A steel Tr12 x 2 screw moves this nut, and the nut swings a forked lever that raises a camera. It's greased, inside a dry housing, and slow: about one turn a second. We build 200 a year.

Measure from the screw's axis and the nut's middle. The nut travels 13 mm each way between two walls 48 mm apart, and must stop dead on both. Each wall has a 17 mm hole round the screw. A flat floor lies 9.05 mm below the axis. The lever's two arms pass either side, with inner faces 10.6 mm and outer faces 16.1 mm from the axis. A steel slider with an 8 mm bore, 7 mm thick, works in each arm; its 1.5 mm flange lies between arm and nut.

Peak force is 1,410 N along the screw, shared by the two sliders. The nut must not turn with the screw.

Walls 48 mm apart and 26 mm of travel leave a nut 22 mm long, whose end faces are the stops. I make it an 18 mm square block: its underside runs 0.05 mm above the floor, which keeps it from turning, and its sides leave room for the slider flanges. Outside the wall's 17 mm hole, 97 mm² of each end face meets the wall, at about 15 MPa under peak force.

The two pins are milled in one piece with the block, 7.95 mm in diameter and 32 over their ends, so nothing can work loose. Each takes 705 N about 4.3 mm out, which gives 61 MPa in bending.

Phosphor bronze runs well on the steel screw. After the 1.45 mm chamfers that lead the screw in, some nine and a half turns carry the load, at about 4.5 MPa on the flanks. The wall outside the thread's root is 2.75 mm, and at its thinnest, where the chamfers open at the end faces, 2.5 mm.

The part in build123d (millimetres):

```python
"""Lift nut. z along the screw; a tooth faces +x in its middle. It slides on the bracket's floor."""

import math
from build123d import *

PLAY = 0.05
SCREW_D = 12
SCREW_LEAD = 2
SCREW_ANGLE = 30
NUT_W = 18
NUT_L = 22
NUT_PIN = 8
SLIDER_T = 5.5
SLIDER_FLANGE = (15, 1.5)
DOWN = (Align.CENTER, Align.CENTER, Align.MAX)
X, Y, Z = Vector(1, 0, 0), Vector(0, 1, 0), Vector(0, 0, 1)


def spot(at, out, along=None):
    """A place on a face: z points out of it."""
    return Location(Plane(at, x_dir=along or (Y if abs(out.X) > 0.99 else X if abs(out.X) < 0.01 else Z), z_dir=out))


def up(z):
    return Pos(0, 0, z)


def drill(places, d, depth):
    with Locations(*places):
        Cylinder(d / 2, depth, align=DOWN, mode=Mode.SUBTRACT)


def section(points):
    """Half the section of a turned piece, from (diameter, z) or (diameter, z, chamfer)."""
    corner = [Vector(p[0] / 2, p[1]) for p in points]
    outline = []
    for k, (p, c) in enumerate(zip(points, corner)):
        ways = corner[k - 1] - c, corner[(k + 1) % len(points)] - c
        outline += [c + w.normalized() * p[2] for w in ways] if len(p) > 2 else [c]
    with BuildSketch(Plane.XZ) as half:
        with BuildLine():
            Polyline(*outline, close=True)
        make_face()
    return half.sketch


LEVER_IN = NUT_W / 2 + SLIDER_FLANGE[1] + 0.1
LEVER_OUT = LEVER_IN + SLIDER_T
SCREW_ROOT, NUT_BORE, NUT_ROOT = SCREW_D - SCREW_LEAD - 0.5, SCREW_D - SCREW_LEAD + 0.1, SCREW_D + 0.5
SCREW_SLOPE = math.tan(math.radians(SCREW_ANGLE / 2))
FLANK_PLAY = 0.08  # along the screw; it lets the camera move about 1
GROOVE_ROOT_W = (SCREW_LEAD + FLANK_PLAY) / 2 - (SCREW_D - SCREW_LEAD / 2 - SCREW_ROOT) * SCREW_SLOPE


def trapezoid_thread(root, mouth, start, turns):
    """Cuts a right-handed groove that faces +x at start, between two diameters."""
    wide = GROOVE_ROOT_W / 2 + abs(mouth - root) / 2 * SCREW_SLOPE
    groove = section([(root, start - GROOVE_ROOT_W / 2), (mouth, start - wide), (mouth, start + wide), (root, start + GROOVE_ROOT_W / 2)])
    turn = Solid.sweep(groove.face(), Wire([Edge.make_helix(SCREW_LEAD, SCREW_LEAD, root / 2, (0, 0, start))]), is_frenet=True)
    for k in range(turns):
        add(turn.moved(up(k * SCREW_LEAD)), mode=Mode.SUBTRACT)


NUT_PIN_END, NUT_MOUTH = LEVER_OUT - 0.1, NUT_ROOT + 0.5
NUT_CHAMFER = (NUT_MOUTH - NUT_BORE) / 2  # leads the screw in, and takes the feather edge off the thread

with BuildPart() as nut:
    Box(NUT_W, NUT_W, NUT_L)
    with Locations(spot((0, 0, 0), X)):
        Cylinder((NUT_PIN - PLAY) / 2, 2 * NUT_PIN_END)
    drill([up(NUT_L / 2)], NUT_BORE, NUT_L)
    chamfer(nut.edges().filter_by(GeomType.CIRCLE).group_by(SortBy.RADIUS)[-1], NUT_CHAMFER)
    trapezoid_thread(NUT_ROOT, NUT_BORE - 0.6, -NUT_L / 2 - SCREW_LEAD, NUT_L // SCREW_LEAD + 2)

result = nut.part
```
